We need the top half of a small drone's arm, 400,000 a year. It closes the arm over motor and gears and holds the rotor's upper bearing.

Take the hinge axis as x 0, the motor axis as z 0 and the rotor axis as x 43, in mm. The lower half meets it at z 0. It offers two 1.1 dowels, 1.2 high, at x 38.1, y ±4, and screw bosses at x 10 (top at z 2.2) and x 49.4 (top at z 0). The screws are 1.4 × 5 and 1.2 × 4.

The hinge post is 3.9 across. An O-ring, 4 × 1, lies round it on the hub, pressed from above to z 4.9. Two 0.7 wires must leave upward beside the post. The motor, 7 × 20, ends at x 36.7 and runs hot. A second O-ring, 7 × 0.6, lies round it at x 36.2 and is squeezed to 0.47, which keeps the can from turning. The pinion, 4.1 across, reaches x 40.4. The crown gear's teeth stay below z 0, and its hub, 3.1 across, rises to the bush. The flanged bush is 3 across and 1.3 long above its 4 mm flange. The flange's seat is at z 5 and faces down, and the propeller's hub starts at z 6.9.

Lift reaches 0.35 N. A finger may push sideways with 9 N at the rotor.

Lift pushes the bush upward, so its flange sits inside the cover and bears against the moulding. The press fit, 0.03 tight, only has to keep it in place. A short collar round the bush ends at z 6.3, 0.6 below the propeller.

The cover is moulded ABS, with about 1.15 beside the motor. An 8 mm window over the can and four slots, 6 × 1, release its heat. The window is cut down to z 2.2, so a strip of each side wall still runs past it and carries the sideways push.

On the hub, a pocket 0.5 deep takes the O-ring, which the post centres, and leaves it 0.8 high under the pressing face. A notch 2 wide behind the bore lets the wires out.

Both screw heads are sunk: the root screw seats at z 3.2 and the tip screw at z 1.5, in a small ear beyond the gear. Holes 0.1 over the dowels line up the halves.

The part in CadQuery (millimetres):

```python
"""Arm upper cover."""

import math
import cadquery as cq


def sin(degrees):
    return math.sin(math.radians(degrees))


def cos(degrees):
    return math.cos(math.radians(degrees))


def tan(degrees):
    return math.tan(math.radians(degrees))


DRAFT = 0.6  # ribs, posts and cores
REACH = 43
HUB_R, HUB_H, ROOT_HALF = 5.3, 4.6, 4.65  # the root hardly flares, so that the folded arm fits into the drone's side
HUB_BORE = 4.1
SLEEVE_D = 6
RING_BORE = 4
RING_CORD = 1
RING_SEAT = 0.5
# x, half width, height, fullness of the section
ARM_ROWS = ((1, ROOT_HALF, 4.5, 7), (4.5, ROOT_HALF, 4.5, 6.5), (8, ROOT_HALF, 4.5, 4.5), (12, 4.7, 4.6, 2.7),
            (16, 4.7, 4.6, 2.5), (21, 4.7, 4.6, 2.5), (26, 4.7, 4.6, 2.5), (30.5, 4.7, 4.6, 2.5),
            (34, 4.9, 4.8, 2.5), (37, 5.5, 5.2, 2.4), (40, 6.1, 5.7, 2.3), (REACH, 6.3, 5.9, 2.3))
MOTOR_D = 7
MOTOR_L = 20
MOTOR_FACE = 36.7
MOTOR_BACK = MOTOR_FACE - MOTOR_L
GRIP_AT = 36.2
GRIP_SQUEEZED = 0.47
VENT_FROM, VENT_TO, VENT_Z = 20, 28, 2.2  # the window over the can
SLOT_AT, SLOT_L, SLOT_W, SLOT_Y = (15.6, 32), 6, 1, 2.3
ROOT_SCREW, ROOT_SEAT, ROOT_BOSS, ROOT_WALL = 10, 3.2, 2.2, 1.25
EAR, EAR_D, EAR_H, EAR_SEAT = REACH + 6.4, 4.3, 2.7, 1.5
DOWEL_X, DOWEL_Y, DOWEL_D, DOWEL_H = 38.1, 4, 1.1, 1.2
WIRE_NOTCH = 2
MODULE = 0.3
PINION_TEETH = 11
SHIFT = 0.3
PINION_TIP_R = MODULE * (PINION_TEETH / 2 + 1 + SHIFT)
BUSH_D = 3
BUSH_L = 1.3
BUSH_SEAT = 5
BUSH_TIGHT = 0.03
SMALL_CLEAR = 1.55
SMALL_RECESS = 2.78
POD_CLEAR = 1.35
POD_RECESS = 2.4
ARM_SCREW_SEATS = ((ROOT_SCREW, ROOT_SEAT, SMALL_RECESS, SMALL_CLEAR), (EAR, EAR_SEAT, POD_RECESS, POD_CLEAR))


def post(x, y, root, tip, d, draft=DRAFT):
    """A round post or core pin along z, d across at its root."""
    height = abs(tip - root)
    return cq.Workplane(obj=cq.Solid.makeCone(
        d / 2, d / 2 - height * tan(draft), height, cq.Vector(x, y, root), cq.Vector(0, 0, math.copysign(1, tip - root))))


def pin(x, y, z0, z1, d):
    """A short round without draft."""
    return cq.Workplane("XY", origin=(x, y, z0)).circle(d / 2).extrude(z1 - z0)


def turned(profile, x=0):
    """A body of revolution about the upright through x, from points (radius, z)."""
    return cq.Workplane("XZ", origin=(x, 0, 0)).polyline(profile).close().revolve(360, (0, 0), (0, 1))


def arm_section(row, wall=0, whole=True):
    """The arm's section above the parting, or only its +y half."""
    x, half, high, full = row[0], row[1] - wall, row[2] - wall, row[3]
    points = []
    for angle in range(0, 91, 15):
        r = (cos(angle) ** full + sin(angle) ** full) ** (-1 / full)
        points.append((round(half * r * cos(angle) * (1 - 0.03 * r * sin(angle)), 4), high * r * sin(angle)))
    section = cq.Workplane("YZ", origin=(x, 0, 0)).spline(points, tangents=[(-0.03, 1), (-1, 0)])
    if not whole:
        return section.lineTo(0, 0).close()
    # both flanks run from the parting up to the crown, so that they are mirror images
    return (
        section.spline([(-y, z) for y, z in points], tangents=[(0.03, 1), (1, 0)])
        .moveTo(-half, 0)
        .lineTo(half, 0)
        .wire()
    )


def arm_loft(rows, wall=0):
    return cq.Workplane(obj=cq.Solid.makeLoft([arm_section(row, wall).val() for row in rows]))


def along_arm(start, stop, d):
    return cq.Workplane("YZ", origin=(start, 0, 0)).circle(d / 2).extrude(stop - start)


wire_way = (
    arm_loft(ARM_ROWS[:5], ROOT_WALL)
    .cut(cq.Workplane("XY", origin=(MOTOR_BACK - 1.1, 0, 0))
         .box(REACH - MOTOR_BACK + 1.1, 12, 12, centered=(False, True, True)))
    .union(post(0, 0, 0, 3.1, 2 * (HUB_R - 1), draft=1))
    .cut(post(0, 0, 4, -1, SLEEVE_D + 0.05))
)

# arm skin with its round end, hub, bush housing and ear
lean = HUB_H * tan(1)
cover = (
    arm_loft(ARM_ROWS)
    .union(arm_section(ARM_ROWS[-1], whole=False).revolve(180, (0, 0), (0, -1)))
    .union(turned([(0, 0), (HUB_R, 0), (HUB_R - lean, HUB_H - 0.4), (HUB_R - lean - 0.4, HUB_H), (0, HUB_H)]))
    .union(turned([(0, 4), (3.7, 4), (3.7, 5), (2.3, BUSH_SEAT + BUSH_L), (0, BUSH_SEAT + BUSH_L)], REACH))
    .union(post(EAR, 0, 0, EAR_H, EAR_D))
)

# wire way, motor seat, gear room and bush seat
mouth = HUB_BORE / 2
bush_r = (BUSH_D - BUSH_TIGHT) / 2
gear_room = [(4.7, 0), (4.25, 1.5), (3.5, 3.9), (2.1, BUSH_SEAT)]
cover = (
    cover.cut(wire_way)
    .cut(turned([(0, 0), (mouth + 0.04, 0), (mouth, HUB_H - 0.8), (mouth, HUB_H + 1), (0, HUB_H + 1)]))
    .cut(along_arm(MOTOR_BACK - 2, MOTOR_BACK, 5.4))
    .cut(along_arm(MOTOR_BACK - 0.15, MOTOR_FACE + 0.05, MOTOR_D + 0.1))
    .cut(along_arm(GRIP_AT - 0.45, MOTOR_FACE + 0.05, MOTOR_D + 2 * GRIP_SQUEEZED))
    .cut(along_arm(MOTOR_FACE, REACH - 2, 2 * PINION_TIP_R + 0.8))
    .cut(turned([(0, 0), *gear_room, (BUSH_D / 2 + 0.2, BUSH_SEAT), (bush_r, BUSH_SEAT + 0.25), (bush_r, 7), (0, 7)], REACH))
)

# cooling slots
cover = cover.cut(
    cq.Workplane("XY", origin=(0, 0, 1.5))
    .pushPoints([(x, y) for x in SLOT_AT for y in (-SLOT_Y, SLOT_Y)])
    .slot2D(SLOT_L, SLOT_W)
    .extrude(5, taper=-DRAFT)
)

cover = cover.union(post(ROOT_SCREW, 0, 4.1, ROOT_BOSS, 4.4))
cover = cover.cut(
    cq.Workplane("XY", origin=(VENT_FROM, 0, VENT_Z))
    .box(VENT_TO - VENT_FROM, 12, 7 - VENT_Z, centered=(False, True, False))
)
for x, seat, head, shank in ARM_SCREW_SEATS:
    cover = cover.cut(post(x, 0, seat + 4, seat, head + 0.08)).cut(pin(x, 0, -1, seat, shank))
cover = cover.cut(pin(0, 0, HUB_H - RING_SEAT, HUB_H + 1, RING_BORE + 2 * RING_CORD + 0.5))

# wire notch, narrowing downwards
notch_from, notch_to = -HUB_R - 1, -SLEEVE_D / 2 + 0.1
cover = cover.cut(
    cq.Workplane(cq.Plane(((notch_from + notch_to) / 2, 0, HUB_H + 0.5), (1, 0, 0), (0, 0, -1)))
    .rect(notch_to - notch_from, WIRE_NOTCH)
    .extrude(HUB_H + 1, taper=DRAFT)
)
for y in (DOWEL_Y, -DOWEL_Y):
    cover = cover.cut(pin(DOWEL_X, y, 0, DOWEL_H + 0.4, DOWEL_D + 0.1))

result = cover
```
